This piece holds two stacked LR44 cells (11.6 × 5.4 each) in a bath toy's belly and keeps water out of the hull above. Heights are from the cover's flat face, lengths from the cells' axis.

The stack runs from −0.1 to 10.7. A minus leaf, 4.6 wide, needs 1.3 above it; its lug, 4 × 0.15, goes up 5.2 ahead. The plus contact's lug, 0.7 × 0.2, goes up 6.75 behind and 2 to the right; its leg is 1.1 wide and its foot reaches 4.6 to the left, on the ballast under the cells. Both lugs are glued into this piece, which also seals their slots, and enter a board whose underside lies at 14. Electrodes at the board's edges rest on this piece at 13.

The hull grips a rim in a groove 1.1 high, from 1.45 up, with cement. A ring gasket is squeezed between cover and well to 1.5. An M2 screw, 10.1 ahead and outside the gasket, reaches 5 up into a 3 × 3 brass insert, with a 3 × 0.4 washer below it. We need 500,000 a year.

One ABS injection moulding does it: a deck, a cup above it and a screw boss in front. The mould parts at the deck's lower edge, so no parting line crosses the gasket's seat.

The bore is 12.1 mm at the mouth and narrows with its draft to about 11.9, so the cells still have over 0.1 a side at the roof. A bay and a channel behind the bore take the plus contact, which lets the cells drop in and out freely. Two ribs on the ceiling stop the stack 0.25 above its place, before a pushing finger can overbend the leaf.

A lip, 0.9 wide, hangs from the deck for the gasket to stretch over, and ends 0.4 short of the cover. As the screw is outside the gasket, its boss is blind, and a stub round it gives the cover a hard stop. The insert's hole narrows from 2.74 to 2.66, so its 3 mm knurl melts about 0.15 into the plastic all round. A 3 mm hole would leave it nothing to melt into, and the screw could pull the insert out and free the cover. Collars round both lug slots rise to 14 and carry the board.

The part in CadQuery (millimetres):

```python
"""Cell well, placed as in the fish: X runs aft from the nose, Y to the right, Z up from the body's axis.
The cells' axis stands at x = 23.1, and the cover's flat face lies at z = -9.2."""

from math import cos, radians, sqrt, tan
import cadquery as cq

rib_t = 1
draft = 0.6  # degrees
play = 0.1  # a side, where pieces nest or are glued
cell_h = 5.4
belly_z = -9.2  # the face between cover and body
well_x, well_bore, well_wall, corner_r = 23.1, 12.1, 1, 4
channel_r, channel_w, bay_w = 7.4, 1.1, 6.1  # room for the plus contact: from the well's axis, across its leg, along its foot
deck_t = 1
deck_rim = 0.5
leaf_room, cell_drop, cell_stop = 1.3, 0.1, 0.25
lip_w, lip_gap, gland_w, gland_h = 0.9, 0.4, 1.3, 1.5
deck_z = belly_z + gland_h
cell_z = belly_z - cell_drop
stack_z = cell_z + 2 * cell_h
ceiling_z = stack_z + leaf_room
roof_z = ceiling_z + well_wall
screw_x = 13
screw_d = 2
washer_d = 3
nut_d, nut_l, nut_depth, boss_d, boss_h = 3, 3, 2.6, 5.4, 7.4  # heat-set insert M2 x 3, sunk so that the loose screw stays clear of it
nut_grip = 0.15  # a side, by which the insert's knurl melts into the boss
nut_z = belly_z + nut_depth
board_t = 0.8
electrode_z = 5.2
board_z = electrode_z - board_t / 2
shoulder_w = 0.3
lug_w = 0.7
lug_z = 6.3
minus_x = well_x - 5.2
minus_w = 4.6
minus_t = 0.15
plus_x = well_x + 6.75
plus_y = 2
plus_t = 0.2
MINUS_LUG = [(lug_z, lug_w), (board_z - 0.15, minus_w - 2 * shoulder_w)]  # top and width of each step


def at(x, y, z):
    """A level workplane with its origin at the given point."""
    return cq.Workplane("XY", origin=(x, y, z))


def rounded_rect(length, width, radius):
    return cq.Sketch().rect(length, width).vertices().fillet(radius)


def cone(x, z, r1, r2, height):
    """An upright cone that stands at (x, 0, z)."""
    return cq.Workplane(obj=cq.Solid.makeCone(r1, r2, height, cq.Vector(x, 0, z)))


def well_plan(grow):
    """A D about the well's axis that takes in the cells' bore and the plus contact's bay, grown all round."""
    front, back, r = well_bore / 2 + grow, channel_r + grow, corner_r + grow
    return (
        at(well_x, 0, deck_z)
        .moveTo(0, -front)
        .lineTo(back - r, -front)
        .tangentArcPoint((back, r - front), relative=False)
        .lineTo(back, front - r)
        .tangentArcPoint((back - r, front), relative=False)
        .lineTo(0, front)
        .threePointArc((-front, 0), (0, -front))
        .close()
    )


def keyhole(grow, thickness):
    """A plate with the plan of the gasket's gland with the screw boss."""
    slot_w = boss_d + 2 * (play + grow)
    slot = at((screw_x + well_x) / 2, 0, deck_z).slot2D(well_x - screw_x + slot_w, slot_w).extrude(thickness)
    return (
        well_plan(lip_w + gland_w + grow)
        .extrude(thickness)
        .union(slot)
        .edges("|Z")
        .edges(cq.selectors.BoxSelector((screw_x + 0.5, -20, deck_z - 1), (well_x - 1, 20, deck_z + thickness + 1)))
        .fillet(1.5 - grow)
    )


def well_outside():
    """The cell well before it is cored: a deck whose underside is the gasket's seat, the lip that holds the gasket, cup and screw boss."""
    top = deck_z + deck_t
    well = keyhole(deck_rim, deck_t).faces(">Z").edges().chamfer(0.25)
    well = well.union(well_plan(lip_w).extrude(lip_gap - gland_h))

    # the screw clamps the cover on this stub
    stub_r = boss_d / 2
    stub_y = sqrt(stub_r**2 - (boss_d / 4) ** 2)
    stub = (
        at(screw_x, 0, deck_z)
        .moveTo(boss_d / 4, stub_y)
        .threePointArc((-stub_r, 0), (boss_d / 4, -stub_y))
        .close()
        .extrude(-gland_h)
    )
    well = well.union(stub)

    cup = (
        at(well_x, 0, top)
        .circle(well_bore / 2 + well_wall)
        .extrude(roof_z - top, taper=1.4 * draft)
        .faces(">Z")
        .edges()
        .fillet(0.4)
    )
    well = well.union(cup)

    length = channel_r + well_wall - well_bore / 4
    channel_wall = (
        at(well_x + well_bore / 4 + length / 2, plus_y + (channel_w - plus_t) / 2, top)
        .placeSketch(rounded_rect(length, channel_w + 2 * well_wall, 0.9))
        .extrude(roof_z - top, taper=1.4 * draft)
    )
    well = well.union(channel_wall)

    for (x, y), size in (((minus_x, 0), (2.1, minus_w + 1.2)), ((plus_x, plus_y), (2.6, 2.1))):  # collars that brace the lugs and carry the board
        collar = at(x, y, roof_z - 0.4).placeSketch(rounded_rect(*size, 0.8)).extrude(board_z - roof_z + 0.4)
        well = well.union(collar)

    boss_r = boss_d / 2 - 0.1
    neck_x, neck_y = boss_d / 2 + 2.4 / 2, 2.6 / 2
    joint_x = sqrt(boss_r**2 - neck_y**2)
    boss = (
        at(screw_x, 0, top)
        .moveTo(neck_x, -neck_y)
        .lineTo(neck_x, neck_y)
        .lineTo(joint_x, neck_y)
        .threePointArc((-boss_r, 0), (joint_x, -neck_y))
        .close()
        .extrude(belly_z + boss_h - top, taper=2 * draft)
    )
    return well.union(boss)


def well_hollow():
    """The bore for two LR44 cells, bay and channel for the plus contact, the slots for both lugs and the blind hole for nut and washer."""
    mouth_z = belly_z + lip_gap
    depth, slope = ceiling_z - mouth_z, tan(radians(draft))
    hollow = (
        at(well_x, 0, mouth_z)
        .circle(well_bore / 2)
        .extrude(depth, taper=draft)
        .faces(">Z")
        .edges()
        .fillet(0.1)
        .union(cone(well_x, mouth_z, well_bore / 2 + 0.1, well_bore / 2 - 0.1, 0.4))
    )

    # two ribs stop the cells before a finger can overbend the minus leaf
    rib_y = (minus_w + 2.6) / 2
    ribs = (
        at(well_x, 0, ceiling_z)
        .pushPoints([(0, -rib_y), (0, rib_y)])
        .slot2D(4, rib_t)
        .extrude(cell_stop - leaf_room, taper=2 * draft)
    )
    hollow = hollow.cut(ribs)

    bay = (
        at(well_x + channel_r / 2, 0, mouth_z)
        .placeSketch(rounded_rect(channel_r, bay_w, 0.3))
        .extrude(deck_z - mouth_z)
    )
    hollow = hollow.union(bay)

    # the leg leans on the channel's near wall when its foot is pressed
    length, width = channel_r - depth * slope, channel_w - depth * slope  # at the ceiling
    flare = (ceiling_z - deck_z) * slope
    channel = (
        at(well_x + length / 2, plus_y - plus_t / 2 + width / 2, deck_z)
        .rect(length + 2 * flare, width + 2 * flare)
        .extrude(ceiling_z - deck_z, taper=draft)
    )
    hollow = hollow.union(channel)

    minus_slot = at(minus_x, 0, ceiling_z).box(
        minus_t + 1.5 * play, MINUS_LUG[-1][1] + 1.5 * play, board_z - ceiling_z, centered=(True, True, False)
    )
    plus_slot = at(plus_x, plus_y, ceiling_z).box(
        lug_w + 1.5 * play, plus_t + 1.5 * play, board_z - ceiling_z, centered=(True, True, False)
    )
    return (
        hollow.union(minus_slot)
        .union(plus_slot)
        .union(cone(screw_x, belly_z, washer_d / 2 + 0.15, washer_d / 2 + 0.1, nut_depth))
        .union(cone(screw_x, belly_z, screw_d / 2 + 0.3, screw_d / 2 + 0.15, boss_h - 1.2))
        .union(cone(screw_x, nut_z, nut_d / 2 - nut_grip + 0.02, nut_d / 2 - nut_grip - 0.02, nut_l))
    )


result = well_outside().cut(well_hollow())
```
